This is the main plate of a small indoor robot, 10 a year: devices stand on it, and the floor and front axle hang below, the axle pushing up 20 N and lengthwise 15 N, 110 mm below. In mm from the centre line, rear positive, M3 screws hold axle posts (±50, −182.8 and −158.8), floor posts (−55 and 45, −122; ±65, 102), upper posts (±50, −84; ±70, 116), a camera lying flat over the axle posts (±18, −178.5), a switch panel (±33, 130) and computer clamps (±59.75, ±43.75 and ±43.75, ±59.75 about 0, −9); M2.5 spacers stand at (±29, 59.5 and 108.5). Grommets for 20 mm holes sit at (±59, 84), 3.5 mm leads are tied at (±21, −146 and −80) and (68, −9), and the plate must meet a wall before the camera's face at y = −200.

Many holes in one flat plate, ten times a year, suit laser cutting. I take 5052 aluminium, 2 mm thick, which also folds well.

The axle's 20 N acts 49 mm ahead of the front floor posts: 980 N mm. The lengthwise 15 N adds 15 × 110 = 1,650 N mm. Across 150 mm of sheet, less two countersinks, that gives about 29 MPa, so 2 mm is ample.

The holes of the axle and floor posts are countersunk from above. Raised heads on the axle posts would keep the camera off the plate. The other M3 holes are plain, 3.4 mm, for screws from below.

The nose is bowed and reaches y = −210, 10 mm ahead of the camera. Behind bevelled shoulders the plate is 150 mm wide, which takes in the outermost posts at ±70.

Each tying place gets a pair of small slots for a cable tie. The rear edge is folded down 20 mm and has a 100 × 7 mm slot and two small holes.

CAD program (CadQuery, mm):

```python
"""Middle deck."""

import math

import cadquery as cq

WHEELBASE, REAR_Y = 300, 130
FRONT_Y = REAR_Y - WHEELBASE
BAY_X = -5  # the middle of the two front floor posts, which stand off the centre line
WHEEL_D = 80
DECK_Z = 108
SHEET, BEND_R = 2, 2
BEND = SHEET + BEND_R
M25_HOLE = 2.7
M3_HOLE = 3.4
M3_SINK = 6.6
GROMMET_HOLE = 20
GEARBOX_L = 24
CAN_L = 19
END_CAP_L = 4
ENCODER_GAP = 3
ENCODER_T = 1.6
ENCODER_BACK = GEARBOX_L + CAN_L + END_CAP_L + ENCODER_GAP + ENCODER_T + 2.4
FLANGE_X = 75  # inner face of the motor flanges
PIVOT_END_PLAY, PIVOT_FLOAT = 0.4, 1.8
BRACKET_Y = FRONT_Y - (PIVOT_FLOAT - PIVOT_END_PLAY / 2) / 2
LEAD_X = FLANGE_X - ENCODER_BACK
INNER_POST_X, OUTER_POST_X, RED_POST_X, SHORT_POST_Y = 50, 65, 70, 12
SHORT_POSTS = [(s * INNER_POST_X, BRACKET_Y + e * SHORT_POST_Y) for e in (-1, 1) for s in (-1, 1)]
LONG_POSTS = [(middle + s * x, y) for middle, x, y in ((BAY_X, INNER_POST_X, FRONT_Y + 48), (0, OUTER_POST_X, REAR_Y - 28)) for s in (-1, 1)]
RED_POSTS = [(s * x, y) for x, y in ((INNER_POST_X, -84), (RED_POST_X, 116)) for s in (-1, 1)]
DECK_W = 150
NOSE_HALF, NOSE_R = 54.5, 8
NOSE_BOW, NOSE_L = 7, 42
DECK_FRONT = FRONT_Y - WHEEL_D / 2
DECK_REAR = 150
SKIRT_H, SKIRT_R = 20, 5
SKIRT_SLOT, SKIRT_SLOT_Z, SKIRT_HOLE_X, SKIRT_HOLE_D = (100, 7), 96.5, 55, 3
DECK_GROMMET = (59, 84)
PRINT_PLAY = 0.25
COMPUTER_W = 110
COMPUTER_Y = -9
CLAMP_LEG = 16
CLAMP_T = 9
CLAMP_SCREWS = [(CLAMP_T / 2, CLAMP_T / 2 - CLAMP_LEG), (CLAMP_T / 2 - CLAMP_LEG, CLAMP_T / 2)]
CAMERA_L = 43
CAMERA_SCREW_X = 18
CAMERA_FRONT = DECK_FRONT + 10  # the deck's nose and the tyres meet a wall first
CAMERA_Y = CAMERA_FRONT + CAMERA_L / 2
BOARD_HOLES = (58, 49)
BOARD_Y = 84
LEAD_D = 3.5
TIE_SLOT = (3, 3.6)
MOTOR_TIES = [(s * LEAD_X, FRONT_Y + y) for y in (24, 90) for s in (-1, 1)]
CAMERA_TIE = (68, COMPUTER_Y)
PANEL_Y = 142
PANEL_SCREW_X, PANEL_SCREW_Y = 33, -12


def deck_outline(front, rear):
    """The flat plate's outline, with a bowed nose and bevelled shoulders."""
    half = [(NOSE_HALF, front + NOSE_BOW), (DECK_W / 2, front + NOSE_L), (DECK_W / 2, rear)]
    return (
        cq.Workplane("XY")
        .polyline(half + [(-x, y) for x, y in reversed(half)])
        .threePointArc((0, front), half[0])
        .close()
    )


def board_holes():
    return [(s * BOARD_HOLES[0] / 2, e * BOARD_HOLES[1] / 2) for e in (-1, 1) for s in (-1, 1)]


def clamp_holes():
    corner = COMPUTER_W / 2 + PRINT_PLAY
    return [(s * (corner + x), COMPUTER_Y + e * (corner + y)) for x, y in CLAMP_SCREWS for e in (-1, 1) for s in (-1, 1)]


def tie_slots():
    pitch = LEAD_D + TIE_SLOT[0]
    return (
        cq.Workplane("XY")
        .pushPoints([(x + s * pitch / 2, y) for x, y in MOTOR_TIES + [CAMERA_TIE] for s in (-1, 1)])
        .rect(*TIE_SLOT)
        .extrude(SHEET)
        .edges("|Z")
        .fillet(0.5)
    )


def middle_plate():
    screws = [(s * x, y) for x, y in ((CAMERA_SCREW_X, CAMERA_Y), (PANEL_SCREW_X, PANEL_Y + PANEL_SCREW_Y)) for s in (-1, 1)]
    return (
        deck_outline(DECK_FRONT, DECK_REAR - BEND)
        .extrude(SHEET)
        .edges("|Z")
        .edges("<Y")
        .fillet(NOSE_R)
        .faces(">Z")
        .workplane(origin=(0, 0, SHEET))
        .pushPoints(RED_POSTS + clamp_holes() + screws)
        .hole(M3_HOLE)
        .pushPoints([(x, BOARD_Y + y) for x, y in board_holes()])
        .hole(M25_HOLE + 0.2)
        .pushPoints([(s * DECK_GROMMET[0], DECK_GROMMET[1]) for s in (-1, 1)])
        .hole(GROMMET_HOLE)
        .cut(tie_slots())
    )


def rear_bend():
    """The quarter bend from the plate down into the skirt."""
    c = math.sqrt(0.5)
    return (
        cq.Workplane("YZ", origin=(0, DECK_REAR - BEND, SHEET - BEND))
        .moveTo(0, BEND)
        .threePointArc((BEND * c, BEND * c), (BEND, 0))
        .lineTo(BEND_R, 0)
        .threePointArc((BEND_R * c, BEND_R * c), (0, BEND_R))
        .close()
        .extrude(DECK_W / 2, both=True)
    )


def middle_skirt():
    """Measured down from the deck's top face."""
    slot_plane = cq.Workplane("XZ", origin=(0, DECK_REAR, SKIRT_SLOT_Z - DECK_Z))
    slot = slot_plane.slot2D(*SKIRT_SLOT).extrude(SHEET)
    holes = slot_plane.pushPoints([(-SKIRT_HOLE_X, 0), (SKIRT_HOLE_X, 0)]).circle(SKIRT_HOLE_D / 2).extrude(SHEET)
    return (
        cq.Workplane("XZ", origin=(0, DECK_REAR, SHEET))
        .center(0, -(BEND + SKIRT_H) / 2)
        .rect(DECK_W, SKIRT_H - BEND)
        .extrude(SHEET)
        .edges("|Y")
        .edges("<Z")
        .fillet(SKIRT_R)
        .cut(slot)
        .cut(holes)
    )


deck = middle_plate().union(rear_bend()).union(middle_skirt())

result = (
    cq.Workplane("XY", origin=(0, 0, SHEET))
    .add(deck)
    .pushPoints(SHORT_POSTS + LONG_POSTS)
    .cskHole(M3_HOLE, M3_SINK, 90)
)
```
